Deep inside a robot's forearm, one shaft carries the flange motor's turn to the wrist. It lies in a hollow shaft that turns independently. Lengths run from the end of the motor's shaft.

- The driven shaft at the wrist begins at 941.
- Coupling sleeves, 34 outside with a bore of 21.98, are pressed on at both ends. One ends at 33, the other begins at 907 and narrows to a 17 mm splined bore at 939. Each is crossed by a 6 mm pin, at 17 and at 923.
- The hollow shaft's bore is 37 mm throughout. Sealed 25 x 37 x 7 ball bearings may stand anywhere in it.
- 43 N m at peak, 3,830 rpm, both ways. It must run clear of whirling.
- 150 a year; it goes in from the motor's end, with the motor.

Torque is easy here: on a 22 mm end, 43 N m makes 21 MPa before the pin hole's notch. Whirling decides. A 27.5 mm steel bar held only at its ends, 936 apart, whirls at about 3,800 rpm, exactly where it runs.

So two bearings stand inside, 543 mm apart. On stiff supports that span would whirl near 11,000 rpm. The hollow shaft gives as well, and I estimate 5,800 for the two together, to be tested.

The 27.5 middle is thick for stiffness, and its ends are the bearings' shoulders. Outside the 25 mm seats the shaft drops to 24.9, so the bearings slide on freely until the last few millimetres. The ends are 22.01 for the pressed sleeves, which stop against the next step. Gaps of 2 and 3 mm to the neighbouring shafts, and of 1 mm to the wrist sleeve's splined bore, allow for length errors.

42CrMo4 bar is straightened, turned, cross drilled and ground between centres, which keeps it in balance.

The model, in build123d:

```python
"""Twist shaft. z = 0 is its motor end, 2 mm past the end of the motor's shaft, and z rises toward the wrist."""

import math
from typing import NamedTuple
from build123d import *

class Steps(NamedTuple):
    """A turned piece from z = 0: (diameter, height at which it ends), outside and inside. leads: (diameter, height, length) of the edges that a seal or a shaft is led over."""
    outside: tuple
    inside: tuple = ()
    leads: tuple = ()


def polar(radius, angle):
    return radius * math.cos(math.radians(angle)), radius * math.sin(math.radians(angle))


def corners(x, y):
    return (x, y), (-x, y), (-x, -y), (x, -y)


STOCK = 4  # left on cast faces and bores
DISC = 100  # the cutter that faces the back of a flange
LEAD_IN, EDGE_BREAK, LEAD_ANGLE = 1, 0.5, 20
SLIP = -0.05
PRESS = 0.012
SPRING_PIN = (3.6, 6, 32)  # ISO 8752: bore, outside, length
PITCH = {4: 0.7, 5: 0.8, 6: 1, 8: 1.25, 10: 1.5, 12: 1.75, 14: 2, 16: 2}
TWIST_SHAFT = Steps(((22 + PRESS, 31), (25 + 2 * SLIP, 193), (25 + PRESS, 200), (27.5, 736), (25 + PRESS, 743), (25 + 2 * SLIP, 905), (22 + PRESS, 936)))
TWIST_PIN_AT = 16  # from each shoulder
TWIST_COUPLING = Steps(((34, 64),), ((22 - 2 * PRESS, 64),))
WAYS = {"+X": (1, 0, 0), "-X": (-1, 0, 0), "+Y": (0, 1, 0), "-Y": (0, -1, 0), "+Z": (0, 0, 1), "-Z": (0, 0, -1)}


def facing(way, x=0, y=0, z=0):
    """The plane through a point that looks that way."""
    return Plane((x, y, z), (0, 0, 1) if "X" in way else (1, 0, 0), WAYS[way])


def outline(points, plane=Plane.XY):
    """A face inside corners (x, y) or (x, y, radius)."""
    flat, path = [Vector(p[0], p[1]) for p in points], []
    for k, point in enumerate(points):
        back, on = ((flat[j % len(flat)] - flat[k]).normalized() for j in (k - 1, k + 1))
        half = math.radians(back.get_angle(on)) / 2
        if len(point) > 2:
            run, rise = point[2] / math.tan(half), point[2] / math.sin(half) - point[2]
            path.append((flat[k] + back * run, flat[k] + (back + on).normalized() * rise, flat[k] + on * run))
        else:
            path.append((flat[k],))
    edges = []
    for here, following in zip(path, path[1:] + path[:1]):
        edges += [Edge.make_three_point_arc(*here)] if len(here) > 1 else []
        edges.append(Edge.make_line(here[-1], following[0]))
    return plane * Face(Wire(edges))


def spun(plane, points, mode=Mode.ADD):
    """Revolves (radius, height) corners about the plane's normal."""
    revolve(outline(points, Plane(plane.origin, plane.x_dir, -plane.y_dir)), Axis(plane.origin, plane.z_dir), mode=mode)


class Cut(NamedTuple):
    """A machined feature; the plane's normal points at the tool.
    face: all above the plane, depth high; pad: the same over a rectangle, d by inner; back: all under it; seat: a bore with a lead-in; groove: a ring pocket;
    drill: through; sink: a counterbore; spot: a spot face; tap, ream: blind, or through; gauge: reamed down to the drill's point; slot: blind, d by inner, pointing at the plane's origin."""
    kind: str
    plane: Plane
    d: float
    depth: float = STOCK + 1
    spots: tuple = ((0, 0),)
    inner: float = 0
    through: bool = False
    pitch: float = 0
    arc: float = 360


def pilot_hole(cut):
    """Diameter and full depth of the drill that goes before a tap or a reamer."""
    pitch = cut.pitch or PITCH.get(cut.d)
    return (round(cut.d - pitch, 2), cut.depth + 2 * pitch) if cut.kind == "tap" else (cut.d - 0.2, cut.depth + 1)


def cut_profile(cut):
    r, h, inner = cut.d / 2, cut.depth, cut.inner / 2
    if cut.kind == "face":
        return (inner, 0), (r, 0), (r, h), (inner, h)
    if cut.kind == "seat":
        return (0, 0), (r + LEAD_IN, 0), (r, -LEAD_IN), (r, -h), (0, -h)
    if cut.kind == "gauge":
        return (0, 0), (r, 0), (r, -h), (0, -h - r / math.tan(math.radians(59)))
    if cut.kind in ("tap", "ream") and not cut.through:
        core, deep = pilot_hole(cut)
        return (0, 0), (r, 0), (r, -h), (core / 2, -h), (core / 2, -deep), (0, -deep - core / 2 / math.tan(math.radians(70)) * (core < 25))
    return (inner, 0), (r, 0), (r, -h), (inner, -h)


def machine(cuts):
    """Takes the machined features out of the part that is being built."""
    tools = []
    for cut in cuts:
        if cut.kind == "slot":
            with BuildSketch(cut.plane, mode=Mode.PRIVATE) as slots:
                for x, y in cut.spots:
                    with Locations((x, y)):
                        SlotOverall(cut.d, cut.inner, rotation=math.degrees(math.atan2(y, x)))
            tools += [Solid.extrude(face, -cut.plane.z_dir * cut.depth) for face in slots.sketch.faces()]
            continue
        if cut.kind == "pad":
            tool = Solid.extrude(outline(corners(cut.d / 2, cut.inner / 2)), (0, 0, cut.depth))
        else:
            tool = Rot(0, 0, -(cut.arc % 360) / 2) * Solid.revolve(outline(cut_profile(cut), Plane.XZ), cut.arc, Axis.Z)
        tools += [cut.plane.location * Pos(*spot) * tool for spot in cut.spots]
        if cut.arc < 360:  # the cutter runs out at both ends
            tools += [cut.plane.location * Pos(*polar((cut.inner + DISC) / 2 + 0.01, end * cut.arc / 2), -cut.depth) * Solid.make_cylinder(DISC / 2, cut.depth) for end in (1, -1)]
    if tools:
        add(tools, mode=Mode.SUBTRACT)


def step_line(steps, outward, start=0, leads=()):
    """(radius, z) corners along turned steps, with the edges broken; grooves keep theirs sharp."""
    ends = [start, *(z for _, z in steps)]
    radii = [d / 2 for d, _ in steps]
    grooves = [k for k in range(1, len(steps) - 1) if ends[k + 1] - ends[k] < 12 and all((radii[j] - radii[k]) * outward > 0.3 for j in (k - 1, k + 1))]
    line = []
    for k, r in enumerate(radii):
        broken = [j not in grooves and (j in (-1, len(radii)) or (r - radii[j]) * outward > 2 * EDGE_BREAK) for j in (k - 1, k + 1)]
        for z, way, cut in zip(ends[k:k + 2], (1, -1), broken):
            lead = next((long for d, height, long in leads if height == z and abs(d - 2 * r) < 1), 0)
            across = lead * math.tan(math.radians(LEAD_ANGLE)) or EDGE_BREAK
            line += [(r - outward * across, z), (r, z + way * (lead or EDGE_BREAK))][::way] if cut else [(r, z)]
    return line


def lathe_lines(steps):
    """The outer and the inner line of a turned piece, both with z rising."""
    outer, inner, length = step_line(steps.outside, 1, leads=steps.leads), step_line(steps.inside, -1, leads=steps.leads), steps.outside[-1][1]
    if not inner:
        return outer, [(0, 0), (0, length)]
    d, floor = steps.inside[-1]
    return outer, inner if floor == length else [*inner[:-2], (d / 2, floor), (0, floor), (0, length)]


def turned(steps):
    outer, inner = lathe_lines(steps)
    spun(Plane.XY, outer + inner[::-1])


TWIST_PINS = (TWIST_SHAFT.outside[0][1] - TWIST_PIN_AT, TWIST_SHAFT.outside[-2][1] + TWIST_PIN_AT)


def pin_holes(*heights):
    across = TWIST_COUPLING.outside[0][0]
    return [Cut("drill", facing("+Y", y=across / 2, z=z), SPRING_PIN[1], across) for z in heights]


steps = TWIST_SHAFT
cuts = pin_holes(*TWIST_PINS)

with BuildPart() as piece:
    turned(steps)
    machine(cuts)

result = piece.part
```
